In the hopper of a rice machine, this part turns slowly and loosens cooked rice above the outlet. x runs along its axis from the hopper's middle.

- It is carried and driven by a 10 mm stainless bar, x -90 to 98 mm, with 4 mm cross holes at 0, ±28 and ±56 mm. It must never slip on this bar.
- Bushes begin at x ±79.3 mm.
- The hopper's front wall is 40 mm from the axis, its sloping floor 45 mm.
- A second agitator turns 81 mm away at a different speed. Its paddles reach 46 mm from its own axis, at x ±14, ±42 and ±70 mm, and are about 5 mm thick.
- Speed 38 rpm, torque up to 4.8 N m, which may all meet one paddle.
- Warm, sticky, slightly acid rice; washed by hand every night, with no gap that holds starch.
- 2,400 a year.

A sleeve pushed onto the bar would leave a gap for starch. Acetal moulded over the bar closes it, and flows through the five cross holes, so the two can't slip. Acetal is tough, takes up little water and is safe with vinegared rice.

The sleeve is 158 mm long and about 16 mm thick, ending 0.3 mm before each bush. At each cross hole two paddles stand opposite each other, and each pair is turned 90 degrees from the next, which evens out the torque. They lie midway between the other agitator's planes, so they never meet at any speed.

Paddles reach 36 mm and clear the front wall by 4 mm. They are oval, tapering to 6 x 3 mm, which sheds rice. With all the torque on one tip, 4.8 / 0.036 = 133 N acts there. Because of the taper, the stress is highest 14 mm below the tip, where the oval is about 9.9 x 3.9 mm: 50 MPa, against acetal's yield of about 60.

The part in FreeCAD (millimetres):

```python
"""Lower agitator."""

import FreeCAD as App
import Part
from FreeCAD import Vector

SHAFT_D = 10
AGITATOR_HALF = 79
ROD_PITCH = 28
CORE_ENDS, CORE_HOLE_D, TANG_W, TANG_L = (-90, 98), 4, 6, 8

ORIGIN = Vector(0, 0, 0)
X_AXIS, Y_AXIS, Z_AXIS = Vector(1, 0, 0), Vector(0, 1, 0), Vector(0, 0, 1)


def turned(*points):
    """The (radius, z) profile swept round the z axis."""
    corners = [Vector(0, r, z) for r, z in points]
    face = Part.Face(Part.makePolygon(corners + corners[:1]))
    return face.revolve(ORIGIN, Z_AXIS, 360)


CORE_HOLES = [(k - 2) * ROD_PITCH for k in range(5)]
CORE_PROFILE = [(0, CORE_ENDS[0]), (4.5, CORE_ENDS[0]), (5, CORE_ENDS[0] + 0.5), (5, CORE_ENDS[1] - 0.5), (4.5, CORE_ENDS[1]), (0, CORE_ENDS[1])]


def make_agitator_core():
    """Nothing on it is wider than the bar, so that bushes and retainers slide off by hand."""
    core = turned(*CORE_PROFILE).rotated(ORIGIN, Y_AXIS, 90)
    flat = SHAFT_D - TANG_W / 2
    cuts = [Part.makeBox(TANG_L, flat, 2 * SHAFT_D, Vector(CORE_ENDS[1] - TANG_L, y, -SHAFT_D)) for y in (-SHAFT_D, TANG_W / 2)]
    cuts += [Part.makeCylinder(CORE_HOLE_D / 2, 12, Vector(x, 0, -6)) for x in CORE_HOLES]  # the resin keys into these
    return core.cut(cuts)


rods = 5
radius = 36


def oval(wide, thick, z):
    """An ellipse at height z, wide along y."""
    ellipse = Part.Ellipse(Vector(0, wide / 2, z), Vector(-thick / 2, 0, z), Vector(0, 0, z))
    return Part.Wire([ellipse.toShape()])


rod = Part.makeLoft([oval(15.4, 5.2, 2), oval(6, 3, radius)], True, True)
body = turned((0, -AGITATOR_HALF), (7.5, -AGITATOR_HALF), (8.2, -AGITATOR_HALF + 1), (8.2, AGITATOR_HALF - 1), (7.5, AGITATOR_HALF), (0, AGITATOR_HALF)).rotated(ORIGIN, Y_AXIS, 90)
body = body.multiFuse([
    rod.translated(Vector((k - (rods - 1) / 2) * ROD_PITCH, 0, 0)).rotated(ORIGIN, X_AXIS, 90 * k + turn)
    for k in range(rods) for turn in (0, 180)
]).removeSplitter()

result = body.cut(make_agitator_core())
Part.show(result)
```
